This is the trigger of a toy's water pump: a child's finger pushes it with 20 N, at times 43 N, over 9 mm, and it must not come out of the cylinder. Distances run from the cylinder's closed end. The inside floor is at 1.3 mm and the mouth at 31 mm, with an 8.8 mm bore. A collar over the mouth, in two halves that clip together round the stem, reaches to 33.8 mm and has a 5.65 by 6.25 mm opening. The grip's nose, which ends the stroke, is at 46 mm, with an opening 6.8 mm high that is open at one side, where the stem goes in.

A rubber cap seal stretches over the inner end. It is 6 mm long, and its cavity is 5.8 mm across from 2.4 to 3.6 mm behind its face, then 4.6 mm across as far as 4.5 mm behind it. There a hollow inside the rear lip begins, 6.6 mm across and widening to 8.5 mm at the seal's end. For filling, with the cylinder out of the grip, pushing right in must bring the seal to the floor to drive out the air. 120,000 a year.

Two positions fix the length. At rest the finger pad stands at 55 mm, 9 mm off the nose. Out of the grip it travels on to the collar at 33.8 mm, 21.2 mm in all, so the seal's face sits 21.2 mm above the floor at rest, at 22.5 mm.

The inner end is a button that fills the seal's cavity, followed by an 8.5 mm disc that guides it in the bore. The 5.4 by 6 mm stem fits the collar's opening with 0.25 mm of play and cannot turn. A 7.6 mm wide shoulder meets the collar from inside and keeps the plunger in. The pad is 15 mm long, too long for the nose's opening, and dished for a finger.

Strength is no issue: 43 N on the 4.6 mm neck is 2.6 MPa, and at the very end of the pad, 7.5 mm off the axis, it loads the pocketed stem to about 14 MPa, a third of what ABS bears. So it is ABS, injection moulded and parted along the stem, with rows of pockets that bring the thick stem down to walls of 1.1 to 1.4 mm and limit sink marks there.

The part in FreeCAD (millimetres):

```python
"""Plunger."""

import math

import FreeCAD as App
import Part
from FreeCAD import Vector

DRAFT = 1
WALL = 1.3
MASTER_BORE = 8.8
MASTER_LENGTH = 31
LID = 2.8
SEAL_HEIGHT = 6
LIP = 1.5
BUTTON = (2.4, 3.6)
PISTON = 7.5
PAD_Z = 55


def rect(y0, y1, z0, z1):
    """A rectangle across the X axis, as a function of its level and inset."""
    def section(x, inset):
        a, b, c, d = y0 + inset, y1 - inset, z0 + inset, z1 - inset
        return Part.makePolygon([Vector(x, y, z) for y, z in ((a, c), (b, c), (b, d), (a, d), (a, c))])
    return section


def pad_outline(x, inset):
    """The thumb pad's outline at a level: rounded corners and a hollow top."""
    bow = (7.5 ** 2 + 0.8 ** 2) / (2 * 0.8)  # radius of the hollow
    lean = math.asin((7.5 - 1.6) / (bow + 1.6))
    top = PAD_Z + 3.8 + bow - (bow + 1.6) * math.cos(lean)
    lean = math.degrees(lean)

    def corner(y, z, radius, start, end):
        angles = [math.radians(a) for a in (start, (start + end) / 2, end)]
        r = radius - inset
        return [Vector(x, y + r * math.cos(a), z + r * math.sin(a)) for a in angles]

    low_right = corner(6.7, PAD_Z + 0.8, 0.8, -90, 0)
    high_right = corner(5.9, top, 1.6, 0, 90 + lean)
    high_left = corner(-5.9, top, 1.6, 90 - lean, 180)
    low_left = corner(-6.7, PAD_Z + 0.8, 0.8, 180, 270)
    return Part.Wire([
        Part.Arc(*low_right).toShape(),
        Part.LineSegment(low_right[2], high_right[0]).toShape(),
        Part.Arc(*high_right).toShape(),
        Part.Arc(high_right[2], Vector(x, 0, PAD_Z + 3.8 - inset), high_left[0]).toShape(),
        Part.Arc(*high_left).toShape(),
        Part.LineSegment(high_left[2], low_left[0]).toShape(),
        Part.Arc(*low_left).toShape(),
        Part.LineSegment(low_left[2], low_right[0]).toShape(),
    ])


def slab(section, levels, widest, draft=DRAFT):
    """A section carried along the X axis, drafted away from its widest level."""
    slope = math.tan(math.radians(draft))
    return Part.makeLoft([section(x, abs(x - widest) * slope) for x in levels], True, True)


def round_of(profile):
    """A revolve about the Z axis; profile: (diameter, level)."""
    corners = [Vector(0, 0, profile[0][1])]
    corners += [Vector(d / 2, 0, z) for d, z in profile]
    corners += [Vector(0, 0, profile[-1][1]), corners[0]]
    return Part.Face(Part.makePolygon(corners)).revolve(Vector(0, 0, 0), Vector(0, 0, 1), 360)


PLUNGER = (5.4, 6)


def piston(bore_d, face, throat=None, hub=SEAL_HEIGHT - LIP):
    """The button for the seal, the hub behind its bead, and the disc that guides it in the bore; face: where the seal's face lies."""
    (tip, neck), throat = BUTTON, throat or bore_d - 4.2
    button = [(1, tip), (bore_d - 3.8, tip + 0.2), (bore_d - 3, tip + 0.5), (bore_d - 3, neck - 0.05), (throat, neck), (throat, hub)]
    disc = [(bore_d - 2.5, hub + 0.05), (bore_d - 2.5, SEAL_HEIGHT + 0.2), (bore_d - 0.3, SEAL_HEIGHT + 0.3), (bore_d - 0.3, PISTON - 0.3), (2, PISTON)]
    return round_of([(d, face + z) for d, z in button + disc])


MASTER_SEAL_Z = WALL + PAD_Z - MASTER_LENGTH - LID  # out of the grip the pad goes down to the collar and the seal to the floor, which drives the air out

(thick, wide), pad = PLUNGER, PAD_Z
stem = slab(rect(-wide / 2, wide / 2, MASTER_SEAL_Z + PISTON - 0.7, pad + 1), (-thick / 2, 0, thick / 2), 0)
stop = slab(rect(-3.8, 3.8, MASTER_SEAL_Z + PISTON - 0.7, MASTER_LENGTH + 0.1), (-0.8, 0, 0.8), 0)  # out stop
thumb = slab(pad_outline, (-4.6, 0, 4.6), 0, 3)
plunger = piston(MASTER_BORE, MASTER_SEAL_Z).multiFuse([stem, stop, thumb]).removeSplitter()

pockets = []
for z in (pad - 4.3 * k for k in range(1, 6)):
    for row in (-1, 1):
        y0, y1 = sorted((row * 0.55, row * 1.85))
        for side in (-1, 1):
            pockets.append(slab(rect(y0, y1, z, z + 3.2), (side * 3, side * 0.7), side * 3))
plunger = plunger.cut(pockets)

result = plunger
Part.show(result)
```
